- Connects an 80 mm square servo motor to a round planetary housing, and carries the input bearing and seal between them.
- Datum: the housing's end face; distances run towards the motor, in mm. Angles start at x.
- Housing: 56 H7 bore; four M4 tie screws on 62.5 at 45°; a 3 mm dowel on 62.5 at 22.5°, 4.5 proud.
- Motor: face at 26, pilot 70 × 3, four M6 on 90 at 45°.
- Bearing 6805, 37 outside, from −1.5 to 5.5; snap ring on the motor side. Seal 40 × 7 from −10.3.
- The planet carrier ends at −11.
- A 50 clamp ring turns from 10 to 20. Its screw lies along y, at x = 15 and 15 from the datum; it must be reached with the motor on, from either end of y.
- Water and dust outside; a push-in rubber plug for a 9 mm hole closes each way to the clamp screw. 1,000 a year.

Gears and motor share one axis through this piece, so its round fits come first. It is turned from 6061 bar in two chuckings, then milled to the motor's 80 mm square. The 105 mm blank has an 8 mm chamfer, which leaves sloped corners towards the round housing.

A spigot of 55.99 mm fits the housing closely and carries an O-ring. Inside it a thin rib, 34 mm in bore, separates seal and bearing; the bearing stops on the rib and a snap ring holds it.

The floor is 8.5 mm thick and takes the tie screws' heads. Behind it a 70 mm bore does two jobs: it clears the clamp ring and centres the motor.

Two 9 mm holes, one in each of two opposite sides, line up with the clamp screw and take the rubber plugs. Shallow notches at the motor face let a screwdriver part the joint.

The part in CadQuery (millimetres):

```python
"""Motor adapter. z runs along the motor's axis, towards the motor; the datum, the housing's end face, is at z = 129."""

import math
import cadquery as cq

TIGHT = 0.01  # a close slide under its H7 bore
EDGE = 0.3
LEAD = 0.6
GLAND_W = 2.65
GLAND_DEEP = 1.5
TAP_DRILL = {3: 2.5, 4: 3.3, 5: 4.2, 6: 5}
CLEAR = {3: 3.4, 4: 4.3, 5: 5.5, 6: 6.6}
POINT = 140  # carbide drill
CLOCK_ROOM = (3.1, 7)
INPUT_BEARING = (25, 37, 7)
INPUT_SEAL = (25, 40, 7)
BARREL_TO = 129
BARREL_BORE = 56
TIE_PCD = 62.5
TIE_SCREW = (4, 11.5, 14)
BARREL_SPIGOT_D = BARREL_BORE - TIGHT  # the spigot, H7/h6, which keeps the sun in line with the housing's ring gear
CLOCK_AT = 22.5
FRAME = 80
MOTOR_FACE = 155
MOTOR_PILOT_D = 70
MOTOR_PCD = 90
ADAPTER_D, ADAPTER_TAPER, ADAPTER_NOTCH_DEEP, MOTOR_SCREW = 105, 8, 1.5, (6, 14, 17)
ADAPTER_NOSE, ADAPTER_GLAND, ADAPTER_FLOOR, ADAPTER_RIB_D, INPUT_AT = 118.7, 123, 137.5, 34, 127.5
INPUT_END = INPUT_AT + INPUT_BEARING[2]
BORE_CLIP = (38.2, 1.5, 1.6, -2.3)
COLLET_FROM = 139
CLAMP_FROM = COLLET_FROM
CLAMP_W = 10
ACCESS_OFFSET = 15
ACCESS_AT = CLAMP_FROM + CLAMP_W / 2
ACCESS_D = 9
ADAPTER_OUT = [(BARREL_SPIGOT_D, ADAPTER_NOSE, LEAD), (BARREL_SPIGOT_D, BARREL_TO), (ADAPTER_D, BARREL_TO, ADAPTER_TAPER), (ADAPTER_D, MOTOR_FACE, EDGE)]
ADAPTER_IN = [(INPUT_SEAL[1], ADAPTER_NOSE, LEAD), (INPUT_SEAL[1], INPUT_AT - 1.5), (ADAPTER_RIB_D, INPUT_AT - 1.5), (ADAPTER_RIB_D, INPUT_AT), (INPUT_BEARING[1], INPUT_AT),
              (INPUT_BEARING[1], ADAPTER_FLOOR, EDGE), (MOTOR_PILOT_D, ADAPTER_FLOOR), (MOTOR_PILOT_D, MOTOR_FACE, LEAD)]
NOTCH_AT = 21
NOTCH_W = 7
NOTCH_IN = 2.5


def outline(outside, inside):
    """The closed half section (radius, z) of a turned piece, with its chamfers cut."""
    ring = outside + inside[::-1]
    points = []
    for before, here, after in zip(ring[-1:] + ring[:-1], ring, ring[1:] + ring[:1]):
        at = cq.Vector(here[0] / 2, here[1])
        ends = [at + (cq.Vector(p[0] / 2, p[1]) - at).normalized() * here[2] for p in (before, after)] if len(here) > 2 else [at]
        points += [(p.x, p.y) for p in ends]
    return points


def turned(points):
    """The half section (radius, z), revolved about z."""
    return cq.Workplane("XZ").polyline(points).close().revolve(360, (0, 0, 0), (0, 1, 0))


def blind_hole(d, depth, thread=0, thread_depth=0):
    """A drilled hole down from z = 0, to the drill's tip, and its thread."""
    shoulder = d / 2 / math.tan(math.radians(POINT / 2)) - depth
    if thread:
        mouth = [(d / 2, -thread_depth), (thread / 2, -thread_depth), (thread / 2, 0)]
    else:
        mouth = [(d / 2, -EDGE), (d / 2 + EDGE, 0)]
    return turned([(0, 0), (0, -depth), (d / 2, shoulder), *mouth])


def tapped_hole(screw):
    return blind_hole(TAP_DRILL[screw[0]], screw[2], screw[0], screw[1])


def polar(r, angle):
    return r * math.cos(math.radians(angle)), r * math.sin(math.radians(angle))


def circle_of(pcd, count, first=0):
    """The (x, y) of the holes on a pitch circle."""
    return [polar(pcd / 2, first + 360 * k / count) for k in range(count)]


TIE_SPOTS = circle_of(TIE_PCD, 4, 45)
MOTOR_SPOTS = circle_of(MOTOR_PCD, 4, 45)
CLOCK_SPOT = polar(TIE_PCD / 2, CLOCK_AT)

# The groove for an O-ring that seals in the housing's bore
gland = (
    cq.Workplane("XY", origin=(0, 0, ADAPTER_GLAND))
    .circle(BARREL_BORE / 2 + 1)
    .circle(BARREL_BORE / 2 - GLAND_DEEP)
    .extrude(GLAND_W)
)
clip_groove = cq.Workplane("XY", origin=(0, 0, INPUT_END)).circle(BORE_CLIP[0] / 2).extrude(BORE_CLIP[2])

adapter = (
    turned(outline(ADAPTER_OUT, ADAPTER_IN))
    .cut(gland)
    .cut(clip_groove)
    .intersect(cq.Workplane("XY").box(FRAME, FRAME, 4 * MOTOR_FACE))
)

tie_holes = (
    cq.Workplane("XY", origin=(0, 0, ADAPTER_NOSE))
    .pushPoints(TIE_SPOTS)
    .circle(CLEAR[TIE_SCREW[0]] / 2)
    .extrude(ADAPTER_FLOOR - ADAPTER_NOSE)
)
adapter = adapter.cut(tie_holes)

motor_hole = tapped_hole(MOTOR_SCREW)
for x, y in MOTOR_SPOTS:
    adapter = adapter.cut(motor_hole.translate((x, y, MOTOR_FACE)))

access = (
    cq.Workplane("XZ", origin=(ACCESS_OFFSET, 0, ACCESS_AT))
    .circle(ACCESS_D / 2)
    .extrude(FRAME / 2 + 1, both=True)
)
adapter = adapter.cut(access)

clock_hole = blind_hole(*CLOCK_ROOM).rotate((0, 0, 0), (1, 0, 0), 180)
adapter = adapter.cut(clock_hole.translate((*CLOCK_SPOT, BARREL_TO)))

notches = (
    cq.Workplane("XY", origin=(0, 0, MOTOR_FACE))
    .pushPoints([(-NOTCH_AT, FRAME / 2), (-NOTCH_AT, -FRAME / 2)])
    .rect(NOTCH_W, 2 * NOTCH_IN)
    .extrude(-ADAPTER_NOTCH_DEEP)
    .edges("|Z")
    .fillet(NOTCH_IN - 0.05)
)
adapter = adapter.cut(notches)

result = adapter
```
